Current for both limit contacts of a gauge, 1 A at up to 380 V, enters at one terminal and has to reach a fixed brass post on the pointer's axis. The conductor lies on a plastic deck, a 19 mm disc with an 11 mm wide column below it, and a second deck is clamped on top. That one stands on an 11 mm wide column, with 0.8 mm allowed under it, and its disc is 4.2 mm clear of the conductor. From the axis, plastic dowels of 4 mm come through at (0, -14) and (0, -25). The M3 terminal is at (0, -32), level with the deck, and takes a ring lug of 5.8 mm. The post's foot is 5.4 mm in diameter and will be soldered in. Dry indoor air; 20,000 a year.

Terminal and deck are level, so the conductor can be a flat blank with no bends. It is stamped from 0.8 mm brass, which fills the space under the upper deck's column, solders well to the post and is nickel plated to keep the terminal face clean.

The outline follows the lower deck, a 19 mm disc and an 11 mm strip, so the clamping force passes straight through the strip from column to column. The disc carries none of it. The strip ends in a 6.4 mm round pad under the lug. The dowel holes are 4.1 mm and the post's hole is 5.5 mm, 0.05 mm clear all round for solder.

Current hardly matters to the size. The narrowest section, beside the 3.2 mm terminal hole, is 3.2 × 0.8 = 2.6 mm², or 0.4 A/mm² at 1 A.

The model, in build123d:

```python
"""Common plate."""

from build123d import *

UP = (Align.CENTER, Align.CENTER, Align.MIN)
COLLET_LIFT = 0.4
COLLET_H = 1.6
SPIRAL_TAIL = 1.5
ANCHOR_R = 6.6
BASE_FRONT = -1.5
STOREY = 7
DISC_D = 19
SHEET_T = 0.8
LEVELS = [BASE_FRONT + n * STOREY for n in range(4)]
COLUMN_W, COLUMN_L, COLUMN_Y = 11, 17.4, -19.1
STACK_SCREWS = [(0, -14), (0, -25)]
PILOT_D = 4
BEARING_BOSS = 3.4
TERMINAL_X, TERMINAL_Y = (-11.5, 11.5, 0), -32  # minimum, maximum, common
RISER_X, RISER_Y, RISER_W = 10, -27, 2.8
POST_FOOT = 5.4
SIDE = (1, -1)


def bent(plane, points, t, width):
    """A strip whose middle follows the points, bent with an inside radius of one thickness."""
    with BuildPart() as strip:
        with BuildSketch(plane):
            with BuildLine():
                FilletPolyline(*points, radius=1.5 * t)
            trace(line_width=t)
        extrude(amount=width / 2, both=True)
    return strip.part


def keyhole():
    with BuildSketch() as outline:
        Circle(DISC_D / 2)
        RectangleRounded(COLUMN_W, COLUMN_L / 2 - COLUMN_Y, 2, align=(Align.CENTER, Align.MAX))
    return outline.sketch


storey = 2

t, terminal, rise = SHEET_T, (TERMINAL_X[storey], TERMINAL_Y), LEVELS[2] - LEVELS[storey]
with BuildPart() as plate:
    with BuildSketch():
        add(keyhole())
        if rise:
            x = -SIDE[storey] * RISER_X
            with Locations((x / 2, RISER_Y + 3.2)):
                Rectangle(RISER_X + RISER_W, 2.4)
            with Locations((0, -ANCHOR_R - 2 * t)):
                RectangleRounded(5, 4.2, 0.5, align=(Align.CENTER, Align.MIN), mode=Mode.SUBTRACT)
        else:
            RectangleRounded(COLUMN_W, -TERMINAL_Y, 4, align=(Align.CENTER, Align.MAX))
    extrude(amount=t)
    with Locations((*terminal, rise)):
        Cylinder(3.2, t, align=UP)
    if rise:
        add(bent(Plane.YZ.offset(x), [(RISER_Y + 3, t / 2), (RISER_Y, t / 2), (RISER_Y, rise + t / 2), (TERMINAL_Y, rise + t / 2)], t, RISER_W))
        tab = -ANCHOR_R - t / 2  # a spring's anchor, which this flat plate doesn't have
        add(bent(Plane.YZ, [(tab - 2, t / 2), (tab, t / 2), (tab, t + COLLET_LIFT + COLLET_H)], t, 2 * SPIRAL_TAIL))
    for places, d in ((STACK_SCREWS, PILOT_D + 0.1), ([terminal], 3.2), ([(0, 0)], BEARING_BOSS + 0.2 if rise else POST_FOOT + 0.1)):
        with Locations(places):
            Hole(d / 2)

result = plate.part
```
